This piece gives a caged hamster a raised deck, a way up and a dark hide, and carries its wheel. Heights are from the table, positions from the cage's centre.

- Tray inside: 410 × 277 mm at the floor (5 mm up), 427 × 294 mm at the rim (76 mm), with rounded corners. The hood's wall stands about 219 mm out above the rim.
- A round hollow in the floor, 54 mm across, 167 mm left and 103 mm back, has its bottom at 2 mm; use it to resist sliding.
- The wheel's axle snaps into an upright 8 × 14 mm slot in a 2 mm wall, 144 mm left and 68 mm up, facing forward. The axle's key, 13.8 mm high, fills the slot's height. The wheel is 112 mm across.
- Loads: 2 N on the deck, or 2 N on the wheel up to 68 mm from the wall, without tipping.
- Two doorways, 40 mm wide or more.
- No slot at the back that traps an animal.
- Lifts out for washing; 50,000 a year.

A shell open underneath gives deck and hide in one moulding. Polypropylene stands gnawing and washing, and the 2 mm wall is also what the axle grips.

The deck is 79 mm above the floor, and a ramp falls from it at about 30°. It curves forward beside the wheel and widens the foot against tipping. The deck's back slopes down to the tray's wall, so there is no slot. A lip rests on the rim, and a hollow leg stands in the floor's hollow.

Two arches, 54 and 52 mm wide, are open at the bottom edge, so the core forms them without slides. One slide forms the axle's slot and an air hole beside it. The air hole is only 11 mm high, so the axle cannot be fitted there by mistake.

With 2 N at the wheel's front, the platform's own weight has only a modest margin against tipping, which needs a test.

The model, in FreeCAD:

```python
"""Platform."""

import FreeCAD as App
import Part
from FreeCAD import Vector
from math import atan2, copysign, cos, radians, sqrt, tan

LENGTH = 466
WIDTH = 333
END_BOW, SIDE_BOW = 8, 7
WALL = 2
RIM_Z = 76
FLOOR_Z = 5
TUB = [(FLOOR_Z, 28, 60), (62, 20, 33), (RIM_Z, 19.5, 33)]  # the tray's inside: height, inset from the cage's outline, corner radius
TUB_ROUND = 12
FOOT_X = 167
FOOT_Y = 103
DECK_Z, DECK_DRAFT, DECK_ROUND, DECK_PLAY = 84, 2, 4, 0.5
DECK = [(-221, 0, 10), (-58, 0, 110), (20, -88, 10), (38, -60, 40), (56, -5, 10), (24, 22, 20),
        (-18, 102, 60), (-66, 155, 10), (-213, 147, 34)]  # the lip on the tray's ledge
DOWNHILL = -35
SLOPE = [(-360, DECK_Z, 0), (-106, DECK_Z, 140), (12, 16, 110), (100, 7, 0)]
PORCH = [(-80, 44, 12), (33, 6, 14), (47, 78, 60), (48, 110, 25), (22, 165, 10), (-80, 165, 10)]
PORCH_Z, PORCH_FALL, PORCH_DRAFT, PORCH_ROUND = 52, 8, 5, 6
ARCHES = [(-57, -10, -24, 54, 36), (38, 48, 79, 52, 39)]  # x, y, heading, width, height
DIMPLES, DIMPLE_R, DIMPLE_DEPTH = [(0, 39), (18, -56)], 2.5, 0.6
DECK_BACK, PORCH_BACK, BACK_FALL = 121, 100, 30  # behind these lines both fall to the tray's wall, and leave no slot
LIP_END, LIP_FALL, LIP_HEADING = -150, 50, 25  # where the deck's corner ends
LEG_X, LEG_Y, LEG_D, LEG_T, LEG_DRAFT = 10 - FOOT_X, FOOT_Y - 8, 16, 2.4, 0.55  # stands in the hollow of a foot of the tray
SEAT_X, SEAT_Z, SEAT_W, SEAT_H = -144, 68, 8, 14
VENT_X, VENT_Z, VENT_H = -177, 64, 11
SKIRT_Z = -5  # level of the outlines

ORIGIN = Vector(0, 0, 0)
X_AXIS, Y_AXIS, Z_AXIS = Vector(1, 0, 0), Vector(0, 1, 0), Vector(0, 0, 1)


def plan(z, inset, corner):
    """The cage's outline at one level: four bowed sides and round corners."""
    a, b = LENGTH / 2 - inset, WIDTH / 2 - inset
    x, y = a - END_BOW, b - SIDE_BOW
    end_r = (y ** 2 + END_BOW ** 2) / (2 * END_BOW)
    side_r = (x ** 2 + SIDE_BOW ** 2) / (2 * SIDE_BOW)
    end, side = Vector(a - end_r, 0, 0), Vector(0, b - side_r, 0)  # centres of the bows

    # the corner's circle touches both bows from inside
    end_gap, side_gap = end_r - corner, side_r - corner
    distance = (side - end).Length
    across = (side - end) * (1 / distance)
    along = (distance ** 2 + end_gap ** 2 - side_gap ** 2) / (2 * distance)
    centre = end + across * along + Vector(-across.y, across.x, 0) * sqrt(end_gap ** 2 - along ** 2)
    p = end + (centre - end) * (end_r / end_gap)
    q = side + (centre - side) * (side_r / side_gap)
    outward = (p + q) * 0.5 - centre
    m = centre + outward * (corner / outward.Length)

    outline = []
    for s in (1, -1):
        for arc in (
            ((p.x, -p.y), (a, 0), (p.x, p.y)),
            ((p.x, p.y), (m.x, m.y), (q.x, q.y)),
            ((q.x, q.y), (0, b), (-q.x, q.y)),
            ((-q.x, q.y), (-m.x, m.y), (-p.x, p.y)),
        ):
            outline.append(Part.Arc(*[Vector(s * u, s * v, z) for u, v in arc]).toShape())
    return Part.Wire(outline)


def rounded(points, z, skin=0):
    """A counterclockwise outline through points (x, y, corner radius), shrunk by skin."""
    corners = []
    for i, (x, y, radius) in enumerate(points):
        before, after = points[i - 1], points[(i + 1) % len(points)]
        u = Vector(x - before[0], y - before[1], 0)
        v = Vector(after[0] - x, after[1] - y, 0)
        u = u * (1 / u.Length)
        v = v * (1 / v.Length)
        turn = atan2(u.x * v.y - u.y * v.x, u.dot(v))
        inward = Vector(-u.y - v.y, u.x + v.x, 0)
        corner = Vector(x, y, z) + inward * (skin / (1 + u.dot(v)))
        if radius:
            radius -= skin * copysign(1, turn)
            reach = radius * tan(abs(turn) / 2)
            depth = copysign(radius / cos(turn / 2) - radius, turn)
            corners.append((corner - u * reach, corner + inward * (depth / inward.Length), corner + v * reach))
        else:
            corners.append((corner,))

    outline = []
    for i, corner in enumerate(corners):
        if len(corner) == 3:
            outline.append(Part.Arc(*corner).toShape())
        outline.append(Part.makeLine(corner[-1], corners[(i + 1) % len(corners)][0]))
    return Part.Wire(outline)


def drafted(points, z, height, draft, skin=0):
    """A block on a rounded outline that narrows upward."""
    top = rounded(points, z + height, skin + height * tan(radians(draft)))
    return Part.makeLoft([rounded(points, z, skin), top], True, True)


def on_front_wall(x, z):
    """A place on the platform's front wall, z pointing outward."""
    draft = radians(DECK_DRAFT)
    return App.Placement(Vector(x, (z - SKIRT_Z) * tan(draft), z), App.Rotation(X_AXIS, 90 - DECK_DRAFT))


SEAT = on_front_wall(SEAT_X, SEAT_Z)


def tub():
    """The room in the tray."""
    room = Part.makeLoft([plan(*level) for level in TUB], True, True)
    floor = min(room.Faces, key=lambda f: f.CenterOfMass.z)
    return room.makeFillet(TUB_ROUND, floor.Edges)


def above(place, heading, fall, skin):
    """The room above a slope that falls from place toward heading, grown by skin."""
    return (
        Part.makeBox(LENGTH, 2 * LENGTH, 2 * DECK_Z, Vector(-LENGTH / 2, -LENGTH, -skin))
        .rotated(ORIGIN, Y_AXIS, fall)
        .rotated(ORIGIN, Z_AXIS, heading)
        .translated(Vector(*place))
    )


def upper_edges(part, count):
    """The edges that belong to so many upward faces: 1 for their outline, 2 for a crease."""
    top = []
    for face in part.Faces:
        u0, u1, v0, v1 = face.ParameterRange
        if face.normalAt((u0 + u1) / 2, (v0 + v1) / 2).z > 0.5:
            top.append(face.Edges)
    return [e for edges in top for e in edges if sum(any(e.isSame(o) for o in other) for other in top) == count]


def platform_form(skin):
    """Deck, ramp and porch as a solid block, shrunk by skin."""
    profile = [(SLOPE[0][0], -20, 0), (SLOPE[-1][0], -20, 0)] + SLOPE[::-1]
    slope = (
        Part.Face(rounded(profile, -300, skin))
        .extrude(Vector(0, 0, 600))
        .rotated(ORIGIN, X_AXIS, 90)
        .rotated(ORIGIN, Z_AXIS, DOWNHILL)
    )
    corner = (LIP_END, DECK_BACK, DECK_Z)
    deck = (
        drafted(DECK, SKIRT_Z, DECK_Z + 10, DECK_DRAFT, skin)
        .common(slope)
        .cut(above(corner, 90, BACK_FALL, skin).common(above(corner, LIP_HEADING, LIP_FALL, skin)))
    )
    deck = deck.makeFillet(DECK_ROUND - skin, upper_edges(deck, 1))

    porch = (
        drafted(PORCH, SKIRT_Z, PORCH_Z + 28, PORCH_DRAFT, skin)
        .cut(above((PORCH[1][0], 0, PORCH_Z - skin), 0, PORCH_FALL, 0))
        .cut(above((PORCH[1][0], PORCH_BACK, PORCH_Z), 90, BACK_FALL, skin))
    )
    porch = porch.makeFillet(4 * PORCH_ROUND - skin, upper_edges(porch, 2)[:1])
    porch = porch.makeFillet(PORCH_ROUND - skin, upper_edges(porch, 1))
    form = porch.fuse(deck).removeSplitter()

    for x, y in DIMPLES if skin == 0 else []:
        # both dimples lie on flat faces
        line = Part.makeLine(Vector(x, y, DECK_Z + 1), Vector(x, y, 0))
        face = next(f for f in form.Faces if isinstance(f.Surface, Part.Plane) and f.distToShape(line)[0] < 1e-6)
        normal, centre = face.normalAt(0, 0), face.CenterOfMass
        z = centre.z + ((centre.x - x) * normal.x + (centre.y - y) * normal.y) / normal.z
        form = form.cut(Part.makeCone(
            DIMPLE_R - DIMPLE_DEPTH, DIMPLE_R + DIMPLE_DEPTH, 2 * DIMPLE_DEPTH,
            Vector(x, y, z) - normal * DIMPLE_DEPTH, normal,
        ))
    return form


def arches():
    doorways = []
    for x, y, heading, width, height in ARCHES:
        ellipse = Part.Ellipse(Vector(0, -14, height + 2), Vector(width / 2, -14, 0), Vector(0, -14, 0))
        doorways.append(
            Part.Face(Part.Wire(ellipse.toShape()))
            .extrude(Vector(0, 28, 0))
            .rotated(ORIGIN, Z_AXIS, heading)
            .translated(Vector(x, y, FLOOR_Z - 2))
        )
    return doorways


def wall_holes():
    """The axle's seat in the platform's front wall, and an air hole that is too small for the axle's key."""
    holes = []
    for place, height in ((SEAT, SEAT_H), (on_front_wall(VENT_X, VENT_Z), VENT_H)):
        x, y = SEAT_W / 2, height / 2
        outline = [(-x, -y, 1.5), (x, -y, 1.5), (x, y, 1.5), (-x, y, 1.5)]
        hole = drafted(outline, -WALL - 0.5, WALL + 1, -DECK_DRAFT)
        hole.Placement = place
        holes.append(hole)
    return holes


def platform_room():
    """Where the platform may be: in the tub, and on the rim's ledge."""
    ledge = Part.makeBox(LENGTH, WIDTH, 30, Vector(-LENGTH / 2, -WIDTH / 2, RIM_Z))
    return tub().translated(Vector(DECK_PLAY, -DECK_PLAY, 0)).fuse(ledge)


def leg():
    """A tube that thins downward, drafted inside and outside."""
    height = DECK_Z + 0.5 - 2 * WALL
    draft = height * tan(radians(LEG_DRAFT))
    outer, inner = LEG_D / 2, LEG_D / 2 - LEG_T
    foot = Vector(LEG_X, LEG_Y, DECK_Z - WALL + 0.5 - height)
    return Part.makeCone(outer - draft, outer, height, foot).cut(Part.makeCone(inner + draft, inner, height, foot))


platform = platform_form(0).cut(platform_form(WALL))
for opening in arches() + wall_holes():
    platform = platform.cut(opening)
platform = platform.common(platform_room()).fuse(leg()).removeSplitter()

result = platform
Part.show(result)
```
